The front wheel of a rubber track turns on two 6204 bearings (bore 20, width 14) whose outer faces are 79 mm apart. Its fixed axle spans a fork whose cheeks are 93 mm apart inside and 8 mm thick, each countersunk for one M10 screw on the axis; loose spacer rings fill the 7 mm between bearing and cheek. When the machine pulls hard in reverse, both runs of the track load the wheel with 5.7 kN in all. Mud and water reach the ends. With two per machine, 300 are wanted each year.

The axle has to locate two bearings and tie the fork together. I turn it from C45 and zinc it against the wet, with the bearing seats masked. That leaves the 7 mm under each spacer bare, where the wet gets in, so it is greased before the spacer goes on.

Between the bearings it is 26 thick and 51 long. That makes a 3 mm shoulder at each end, against which the inner rings are held by the spacers when the fork is screwed up. The seats are 20.01, a light press fit, and run on to the ends, so both bearings slide on from outside.

At 93 long it fills the fork, and an M10 thread 20 deep in each end draws the cheeks onto it. Each bearing loads it with 2.85 kN, 14 mm from the cheek, which is 40 N m. The 20 mm section with its M10 hole has 736 mm³ of section modulus, so the stress is 54 MPa.

The part in build123d (millimetres):

```python
"""Idler axle."""

import math
from functools import cache
from build123d import *

BEAM_W = 120
BEAM_T = 5
FORK_CHEEK_T = 8
FORK_PLAY = 1
SPACER_L = 7
ROLLER_AXLE = BEAM_W - 2 * BEAM_T
IDLER_AXLE = ROLLER_AXLE - 2 * FORK_CHEEK_T - FORK_PLAY
IDLER_W = IDLER_AXLE - 2 * SPACER_L
PITCH = {3: 0.5, 4: 0.7, 5: 0.8, 6: 1, 8: 1.25, 10: 1.5, 12: 1.75, 16: 2}
CUT = Mode.SUBTRACT


def along(origin, angle, ahead, left=0, *radius):
    """The point so far ahead of origin at an angle, and so far to the left of that line."""
    c, s = math.cos(math.radians(angle)), math.sin(math.radians(angle))
    return (origin[0] + ahead * c - left * s, origin[1] + ahead * s + left * c, *radius)


def heading(a, b):
    return math.degrees(math.atan2(b[1] - a[1], b[0] - a[0]))


def contour(*corners):
    """A face inside corners, anticlockwise: (x, y) is sharp, (x, y, r) rounded, and (x, y, 0, r) wraps round a pin."""
    corners = [(*c, 0, 0)[:4] for c in corners]
    lines = []
    for a, b in zip(corners, corners[1:] + corners[:1]):
        out = heading(a, b) - math.degrees(math.acos((a[3] - b[3]) / math.dist(a[:2], b[:2])))
        lines.append((along(a, out, a[3]), along(b, out, b[3]), out + 90))
    bends = []
    for corner, (_, arrive, way_in), (leave, _, way_out) in zip(corners, lines[-1:] + lines, lines):
        turn = (way_out - way_in + 180) % 360 - 180
        if corner[3]:
            bends.append((arrive, along(corner, way_in - 90 + turn % 360 / 2, corner[3]), leave))
        elif corner[2]:
            back, r = corner[2] * abs(math.tan(math.radians(turn / 2))), math.copysign(corner[2], turn)
            crown = along(along(corner, way_in, -back, r), way_in + turn / 2, 0, -r)
            bends.append((along(corner, way_in, -back), crown, along(corner, way_out, back)))
        else:
            bends.append((corner[:2],))
    edges = [Edge.make_three_point_arc(*bend) for bend in bends if len(bend) == 3]
    edges += [Edge.make_line(a[-1], b[0]) for a, b in zip(bends, bends[1:] + bends[:1])]
    face = Face(Wire(edges))
    return face if face.normal_at().Z > 0 else -face


def drilling(at, way, d, depth, tap=0, tap_depth=0):
    """What a 118 degree drill takes out, and the thread tapped in its mouth."""
    mouth = [(0, 0), (tap / 2, 0), (tap / 2, tap_depth), (d / 2, tap_depth)] if tap else [(0, 0), (d / 2, 0)]
    section = Plane.XZ * contour(*mouth, (d / 2, depth), (0, depth + 0.3 * d))
    return Plane(at, z_dir=way) * Solid.revolve(section, 360, Axis.Z)


def tapped(at, way, size, depth):
    """The sizes of a blind hole with a coarse thread, for drilling()."""
    return at, way, round(size - PITCH[size] + 0.01, 1), depth + 3 * PITCH[size], size, depth


@cache
def make_axle(length, wheel):
    seat = 20.01 / 2  # k6
    half = [(13, wheel / 2 - 14), (seat, wheel / 2 - 14), (seat, length / 2 - 1), (9.5, length / 2), (0, length / 2)]
    with BuildPart() as axle:
        with BuildSketch(Plane.XZ):
            add(contour(*[(r, -z) for r, z in reversed(half)], *half))
        revolve(axis=Axis.Z)
        add([drilling(*tapped((0, 0, s * length / 2), (0, 0, -s), 10, 20)) for s in (-1, 1)], mode=CUT)
    return axle.part


result = make_axle(IDLER_AXLE, IDLER_W)
```
